- Presses a small ball bearing against solder wire on a feed roller, and lets a finger open the nip to thread new wire.
- Datum: pivot axis at the feeder's floor; x toward the roller, y against the wire's travel, z up.
- Pivot: shoulder screw, 4 mm diameter, 6 mm long.
- Bearing 4 x 13 x 5 mm, axis at x 8.7, y 18, centred at z 10, held by an M4 screw.
- A 4.6 mm spring pushes toward +x on the lever at x -1, y 25, z 4: 11 N with the nip empty, 5 N/mm.
- A fixed lug at x -3.5, y 18 to 32, ends the opening.
- A post stands at x 11.5 to 18.5, y 29 to 36.
- Wanted: about 19 N on the wire, which holds the nip 0.4 mm open, and under 15 N at the finger.
- 20 a year.

The forces are small, so this part is about lever arms. With wire in the nip the spring gives 11 + 0.55 x 5 = 13.8 N at 25 mm. At the bearing, 18 mm from the pivot, that makes 19 N.

The finger tab sits at y 35 to 45. Fully open, the lever has turned 4.5 degrees and the spring pushes 21 N, so the finger needs 21 x 25 / 40 = 13 N. The tab is 3 mm thick and stands 22 mm up, above the parts around it.

I mill it from an aluminium block; tab, arm and bearing post come out in one piece. The arm is 5.9 mm thick under the 6 mm shoulder, so it turns with 0.1 mm of play. A 6.5 mm post lifts the bearing to z 7.5 and carries the M4 thread. The upper arm is 5 mm wide and stays at x 4 or less, clear of the post. The worst bending stress is at the tab's foot: 13 N x 16 mm / (10 x 3² / 6) = 14 MPa.

The part in OpenSCAD (millimetres):

```openscad
// Pinch lever.

$fn = 96;
eps = 0.01;

bearing = [4, 13, 5, 6.9];  // bore, outside, width, inner ring
lever_pin_d = 4;
feeder_floor = 6;
nip_y = 42;
wire_h = 16;
roller_d = 16;
roller_groove = 0.8;
line_wire = 1;  // this wire runs on the guides' axis, and wire of 0.8 or 1.2 within 0.2 of it
roller_x = roller_d / 2 - roller_groove + line_wire / 2 / sin(30);
pinch_x = roller_x - (roller_d + bearing[1]) / 2;
lever_pivot = [-15, 24];
lever_t = 5.9;
lever_tail = [-16, 49];
lever_tab_y = [59, 69];
lever_tab_t = 3;
lever_tab_h = 22;
pinch_screw_d = 4;

axle = [pinch_x, nip_y] - lever_pivot;
axle_h = wire_h - bearing[2] / 2 - feeder_floor;
tail = lever_tail - lever_pivot;
tab = [for (y = lever_tab_y) y - lever_pivot[1]];

// Rounds all corners of a profile, outer and inner.
module rounded(r) {
    offset(r = -r) offset(delta = r)
        offset(r = r) offset(delta = -r)
            children();
}

// A hole through everything from z = 0 to h.
module bore(d, h) {
    translate([0, 0, -eps])
        cylinder(d = d, h = h + 2 * eps);
}

module outline() {
    rounded(2)
        polygon([
            [-4.5, -4.5],
            [4.5, -4.5],
            [4.5, 8],
            [axle.x + 4.5, axle.y - 3],
            [axle.x + 4.5, axle.y + 4.5],
            [tail.x + 5, tail.y + 4.5],
            [tail.x + 5, tab[1] + 2],
            [tail.x, tab[1] + 2],
            [tail.x, tail.y - 6],
            [-4.5, 4.5]
        ]);
}

module lever() {
    difference() {
        union() {
            linear_extrude(height = lever_t)
                outline();
            translate(axle)
                cylinder(d = 6.5, h = axle_h);
            // a finger opens the nip here with 13 N
            translate([tail.x, tab[0], 0])
                cube([lever_tab_t, tab[1] - tab[0], lever_tab_h]);
        }
        bore(lever_pin_d + 0.05, lever_t);
        translate(axle)
            bore(pinch_screw_d, axle_h);
    }
}

lever();
```
